One half of a parking-brake disc, changed while the slewing ring it surrounds stays in place. From the slew axis, the ring reaches 150 mm and the flat rim that carries the disc runs out to 168 mm, with eight M6 threads evenly spaced at 159 mm radius, the first 22.5° from the joint between the halves. A spring-applied caliper grips from 182 mm outwards with 2,000 N of braking force; its open jaws are 5 mm apart, and the throat between them ends at 214 mm. The disc stands indoors in oily dust and only holds, it doesn't stop moving arms. Two halves a machine make 200 a year.

Rubbing faces can't be painted, so the disc is 304 stainless, laser-cut from 4 mm sheet and used as cut. That thickness leaves 0.5 mm to each open jaw.

The outer radius of 210 mm stays 4 mm short of the throat's end, and the braking force acts at about 196 mm: 2,000 × 0.196 = 392 N m. The inner radius of 151 mm clears the ring by 1 mm and leaves 17 mm of the half on the rim.

Each half has four 6.6 mm holes. All the braking force can fall on one half, which is about 500 N a screw before the offset between screws and jaws adds to it. The cut is set back so that 0.5 mm stays open between the halves; they never jam against each other when fitted.

The model, in build123d:

```python
"""Slew disc."""

import math
from collections import namedtuple
from build123d import *

def toward(start, length, angle):
    return start[0] + length * math.cos(math.radians(angle)), start[1] + length * math.sin(math.radians(angle))


Ring = namedtuple("Ring", "bore track outside inner outer high screw length hole head sunk")  # radii of rings and bolt circles; height; screws and their holes
Pivot = namedtuple("Pivot", "ring plate tail disc post")  # the inner arm's pad and its length behind the axis; the brake's radius and height
SLEWING = Pivot(Ring(72.5, 111, 150, 87.5, 135, 50, 12, 45, 13.5, 20, 16), 20, 110, 210, 31)  # carries 8.9 kN m of tilt
RING_BOLTS = 12
SEAT_RIM = 18
DISC_T, DISC_GAP, DISC_SCREWS = 4, 0.5, 8


def bolt_circle(radius, count=RING_BOLTS):
    return [toward((0, 0), radius, (k + 0.5) * 360 / count) for k in range(count)]


def disc_screws(pivot):
    return bolt_circle(pivot.ring.outside + SEAT_RIM / 2, DISC_SCREWS)


pivot = SLEWING

with BuildPart() as disc:
    with BuildSketch():
        Circle(pivot.disc)
        Circle(pivot.ring.outside + 1, mode=Mode.SUBTRACT)
        with Locations(*disc_screws(pivot)):
            Circle(3.3, mode=Mode.SUBTRACT)
        split(bisect_by=Plane.ZX.offset(DISC_GAP / 2))
    extrude(amount=DISC_T)

result = disc.part
```
